A pool cleaner's pump head turns on its cover and must halt at two places. At each one a stop catches the heel of a paddle that swings on the head. Heights are from the stop's seat on the cover, radii from the head's axis.

- Laid back, the heel reaches down to 17.5 mm. Raised, it must pass freely, its underside at 27.3 mm. It sweeps radii of 115 to 126 mm.
- The paddle's hub passes 17 mm up, inside a radius of 112 mm.
- The seat has a socket, at its lower edge 8.2 mm along the heel's path and 11.2 mm radially, from radius 118.3 to 129.5 mm. That edge lies 15.5 mm down, and the socket widens slightly upward.
- The steady push is 0.5 N, but a hand twisting the head gives 21 N.
- It is struck at every turn of the robot, under water, and should be replaceable.
- 60,000 a year.

The height is settled by the heel: 25.5 mm catches it well when it is laid back and leaves nearly 2 mm when it is raised. The head of the stop is 10 mm thick along the heel's path, with eased edges.

A hand's 21 N near the top tips the stop with 21 × 25 = 525 Nmm. The foot's edges are eased too, so it tips about a line 4 mm from its middle. That pulls 131 N on two prongs, and each barb of 0.5 × 8 mm bears 16 MPa. Acetal carries this, slides well against the heel and snaps without cracking: 1.5 × 2 × 0.6 / 15.4² is 0.8 % strain.

A solid block this thick would sink in moulding. The stop is therefore injection moulded with a core that runs up from between the prongs and leaves walls of 2.1 to 2.5 mm where the heel strikes. The outer wall is up to 3.7 mm thick and may sink slightly, which does no harm there, as the heel never touches it. A web of 3.6 mm runs inward along the cover, and stays low enough to pass under the hub.

The part in CadQuery (millimetres):

```python
"""Stop. Its seat on the cover lies at z = STOP_Z. x runs along the heel's path; y = 0 is 125 mm from the head's axis, and y points toward that axis."""

from math import atan2, cos, tan
import cadquery as cq

STOP_Z = 128.5
STOP_T = 10
STOP_WEB = 3.6
SOCKET_Z = 113
STOP_SHAPE = [(-4.6, STOP_Z), (6.8, STOP_Z), (6.8, 142, 8), (3.5, 154, 1.6), (-3.5, 154, 1.6), (-5.8, 143, 8)]
STOP_TAIL = [(5.5, STOP_Z), (17, STOP_Z), (17, 132), (9, 137, 10), (4.5, 147)]
PRONG_FROM, PRONG_TO, PRONG_T, PRONG_W, PRONG_BARB = -4.4, 6.6, 2, 8, 0.6


def outline(points, x, inset=0.0):
    """A closed outline at x through (y, z) or (y, z, corner radius), moved inward by inset. It runs counterclockwise from a sharp corner."""
    corners = []
    for before, here, after in zip(points[-1:] + points[:-1], points, points[1:] + points[:1]):
        p = cq.Vector(*here[:2])
        a, b = (p - cq.Vector(*before[:2])).normalized(), (cq.Vector(*after[:2]) - p).normalized()
        turn, halving = atan2(a.cross(b).z, a.dot(b)), cq.Vector(-a.y - b.y, a.x + b.x).normalized()
        p, hand = p + halving * (inset / cos(turn / 2)), 1 if turn > 0 else -1
        r = here[2] - hand * inset if len(here) > 2 else 0
        run = r * tan(abs(turn) / 2)
        corner = (p - a * run, p + halving * (hand * r * (1 / cos(turn / 2) - 1)), p + b * run) if r else (p,)
        corners.append([(v.x, v.y) for v in corner])
    wp = cq.Workplane("YZ", origin=(x, 0, 0)).moveTo(*corners[0][0])
    for corner in corners[1:]:
        wp = wp.lineTo(*corner[0])
        if len(corner) > 1:
            wp = wp.threePointArc(corner[1], corner[2])
    return wp.close()


def stepped(points, levels):
    """A loft of one outline through (x, inset) levels."""
    return cq.Workplane(obj=cq.Solid.makeLoft([outline(points, x, inset).val() for x, inset in levels], True))


def prong(root, catch):
    """A snap arm: inward from its socket's wall, height."""
    return [(0, root + 1), (0, catch - 0.1), (-PRONG_BARB, catch - 0.1), (-PRONG_BARB, catch - 0.8), (0.6, catch - 5), (PRONG_T - 0.5, catch - 5), (PRONG_T, root + 1)]


def stop_core(foot=STOP_Z - 1):
    """The hollow between the prongs runs up into the stop."""
    middle, wide = (PRONG_FROM + PRONG_TO) / 2, PRONG_TO - PRONG_FROM - 2 * PRONG_T
    return (
        cq.Workplane("XY", origin=(0, middle, foot))
        .rect(5.8 + (STOP_Z - foot) / 40, wide - 0.2 + (STOP_Z - foot) / 40)
        .workplane(offset=142 - foot)
        .rect(5.4, wide - 0.6)
        .workplane(offset=151.5 - 142)
        .center(0, -middle)
        .rect(5, 2.6)
        .loft(ruled=True)
    )


stop = stepped(STOP_SHAPE, [(-STOP_T / 2, 1), (1 - STOP_T / 2, 0.08), (0, 0), (STOP_T / 2 - 1, 0.08), (STOP_T / 2, 1)])
stop = stop.union(outline(STOP_TAIL, -STOP_WEB / 2).extrude(STOP_WEB))
for y, way in ((PRONG_FROM, 1), (PRONG_TO, -1)):
    arm = [(y + way * u, z) for u, z in prong(STOP_Z, SOCKET_Z)]
    stop = stop.union(cq.Workplane("YZ").polyline(arm).close().extrude(PRONG_W / 2, both=True))
stop = stop.cut(stop_core())

result = stop
```
